Above the domed foils of a purge valve, this part clamps their rims gas-tight and carries the silvered 17-4PH M8×1 stem, which pushes back with up to 1.6 kN. From the foils' rim as zero, the dome is 20 mm wide and 0.8 mm high; the body's 22.7 mm nest ends at 1.8 mm; a nut with a 24.9 mm thread core and a 20.3 mm upper bore presses down at 4.8 mm with 9.6 kN and reaches to 16.3 mm, and this part must be held still against its 40 N·m; a 9.85 mm button and the stem's 9.6 mm collar lie below the collar's stop at 7.8 mm. The knob's 14.9 mm boss has its hub's end at 22.8 mm and needs room to sink 1.1 mm, its roof then at 34.2 mm, and a 1 mm flag with a 17.7 mm hole sits at 33 mm; we need 1,000 a year, dry, for −26 to 74 °C.

No gas reaches this part, so it is turned from free-cutting 303, which also runs well against a silvered stem.

- **Sealing land:** 20.2 to 21.4 mm in diameter. 9.6 kN / 39 mm² gives about 250 MPa on the foils. Pressing on the whole rim out to 22.5 mm would halve that.
- **Underside:** a cone rising to 0.75 mm at the 10 mm bore, close above the dome, to back it under pressure.
- **Flange:** 24.5 mm, so it passes the nut's thread. Its underside is at 2.2 mm, 0.4 mm clear of the body, so all the force goes to the land.
- **Thread and well:** the 10 mm bore guides the button. M8×1 runs from 7.8 to 21.7 mm, where a 15.5 mm well begins. Its floor leaves the hub exactly the 1.1 mm it needs.
- **Neck:** 20 mm, with flats 18 mm apart from 17 mm up, just above the nut, for a second spanner. Otherwise the nut could drag the bonnet round on the foils.
- **Top:** a 17.5 mm nose centres the flag. A 2 mm vent opens the well.

CAD program (CadQuery, mm):

```python
"""Valve bonnet."""

import cadquery as cq

VENT_D = 2
DOME_D = 22.5
DOME_SPAN = 20
DOME_H = 0.8
VALVE_SHUT, VALVE_RESERVE = 180, 0.6  # the seat ends the stroke; the stem can follow it so much further
THRUST_D = 10
THRUST_T = 4
VALVE_FLANGE = 4.8
VALVE_NECK = 20
NOSE_D = 17.5
NOSE_Z = 33
FLAG_T = 1
VALVE_VENT_Z = 24
HUB_WELL, NECK_FLATS, NECK_FLAT_Z = 15.5, 18, 17
STEM_THREAD_D, STEM_THREAD_PITCH, STEM_THREAD_HI = 8, 1, 18
STEM_COLLAR = 3
VALVE_STROKE = STEM_THREAD_PITCH * VALVE_SHUT / 360
BONNET_THREAD_LO = DOME_H + THRUST_T + STEM_COLLAR
BONNET_THREAD_HI = DOME_H + THRUST_T + STEM_THREAD_HI - VALVE_STROKE - VALVE_RESERVE
FLANGE_D, FLANGE_Z, FLANGE_CHAMFER = 24.5, 2.2, 0.3


def half_section(*corners):
    """Sketch to revolve, through (diameter, z)."""
    return cq.Workplane("XZ").polyline([(d / 2, z) for d, z in corners]).close()


def flats(across, z, height):
    """What a cutter takes off to leave spanner flats."""
    depth = 10
    x = (across + depth) / 2
    return (
        cq.Workplane("XY", origin=(0, 0, z))
        .pushPoints([(x, 0), (-x, 0)])
        .box(depth, across, height, centered=(True, True, False))
    )


top = NOSE_Z + FLAG_T

# a narrow land seals the dome's rim, at 40 N m on the nut
bonnet = half_section(
    (DOME_SPAN + 0.2, 0), (DOME_SPAN + 1.4, 0), (DOME_D, 0.4),
    (DOME_D, FLANGE_Z),
    (FLANGE_D - 2 * FLANGE_CHAMFER, FLANGE_Z), (FLANGE_D, FLANGE_Z + FLANGE_CHAMFER),
    (FLANGE_D, VALVE_FLANGE - FLANGE_CHAMFER), (FLANGE_D - 2 * FLANGE_CHAMFER, VALVE_FLANGE),
    (VALVE_NECK, VALVE_FLANGE), (VALVE_NECK, NOSE_Z), (NOSE_D, NOSE_Z), (NOSE_D, top),
    (HUB_WELL, top), (HUB_WELL, BONNET_THREAD_HI),
    (STEM_THREAD_D, BONNET_THREAD_HI), (STEM_THREAD_D, BONNET_THREAD_LO),
    (THRUST_D, BONNET_THREAD_LO), (THRUST_D, DOME_H - 0.05),
).revolve(360, (0, 0), (0, 1))

bonnet = bonnet.cut(flats(NECK_FLATS, NECK_FLAT_Z, top))  # held by these while the nut is tightened

vent = cq.Workplane("XZ", origin=(0, -VALVE_NECK / 2, VALVE_VENT_Z)).circle(VENT_D / 2).extrude(-4)
bonnet = bonnet.cut(vent)

result = bonnet
```
